- Job: an upright in the stand of a 6 m laser marking machine. Heights are from the floor.
- Above it: the flat underside of a 40 mm square tube of mild steel, like all its neighbours, at 640 mm.
- Below it: a round steel pad, 100 mm across, its top at 5 mm, with a 10 mm hole in its middle.
- At its sides: on eight legs, 25 mm square tubes centred at 168 mm. Some legs take a 20 mm square brace at 45°, centred at 175 mm.
- Load: take 3,000 N straight down, the whole machine and its work on one leg.
- Indoors and dry.
- 300 a year, all alike.

The leg fills the 635 mm between pad and top tube and must weld to mild steel on every side. Square S235 tube, 30 x 30 x 2 mm, does this with two straight saw cuts.

Strength doesn't decide the size: 3,000 N on about 217 mm² is 14 MPa. The neighbours do. Under a 40 mm tube, a 30 mm leg leaves a 5 mm step on each side for a fillet weld, and its faces are wider than the 25 mm tubes that meet them.

The ends stay open and the walls undrilled, because the hole in the pad already lets hot gas out during welding. Every joint is a weld against a flat face, so the leg needs no notches and all ten can be cut to one stop.

The model, in build123d:

```python
"""Leg, lying along x: x = 0 is its lower end, on the pad, 5 mm above the floor."""

import math
from build123d import *

STAND_L, STAND_W, STAND_H = 6000, 720, 680
TUBE = 40
LEG = 30
TUBE_WALL = 2
TUBE_R = 3
BAY = 1610
BRACE_RISE = 465
PAD_T = 5
VENT_D = 4
TUBE_LENGTH = {"top rail": STAND_L - TUBE, "end tube": STAND_W - TUBE, "cross tube": STAND_W - 2 * TUBE, "leg": STAND_H - TUBE - PAD_T,
               "lower rail": BAY - LEG, "lower cross tube": STAND_W - TUBE - LEG, "brace": BRACE_RISE * math.sqrt(2)}
DOWN = (0, 0, -1)
RIGHT = (1, 0, 0)
REAR = (0, 1, 0)
UNDER = (Align.CENTER, Align.CENTER, Align.MAX)


def facing(way, points, frame=Location()):
    """A place at each point whose z axis points the given way."""
    return [frame * Plane(origin=p, z_dir=way, x_dir=REAR if way[0] else RIGHT).location for p in points]


def drilled(way, points, d, depth):
    with Locations(*facing(way, points)):
        Cylinder(d / 2, depth, align=UNDER, mode=Mode.SUBTRACT)


size = LEG
length = TUBE_LENGTH["leg"]
mitred = False
vented = False
earth = None

with BuildPart() as tube:
    with BuildSketch(Plane.YZ.offset(-size)):
        RectangleRounded(size, size, TUBE_R)
        RectangleRounded(size - 2 * TUBE_WALL, size - 2 * TUBE_WALL, TUBE_R - TUBE_WALL, mode=Mode.SUBTRACT)
    extrude(amount=length + 2 * size)
    split(bisect_by=Plane((0, 0, 0), z_dir=(1, -mitred, 0)))
    split(bisect_by=Plane((length, 0, 0), z_dir=(-1, -mitred, 0)))
    if vented:
        drilled(DOWN, [(length / 2, 0, -size / 2)], VENT_D, TUBE_WALL)
    if earth:
        drilled(REAR, [(earth, size / 2, 0)], 4, TUBE_WALL)

result = tube.part
```
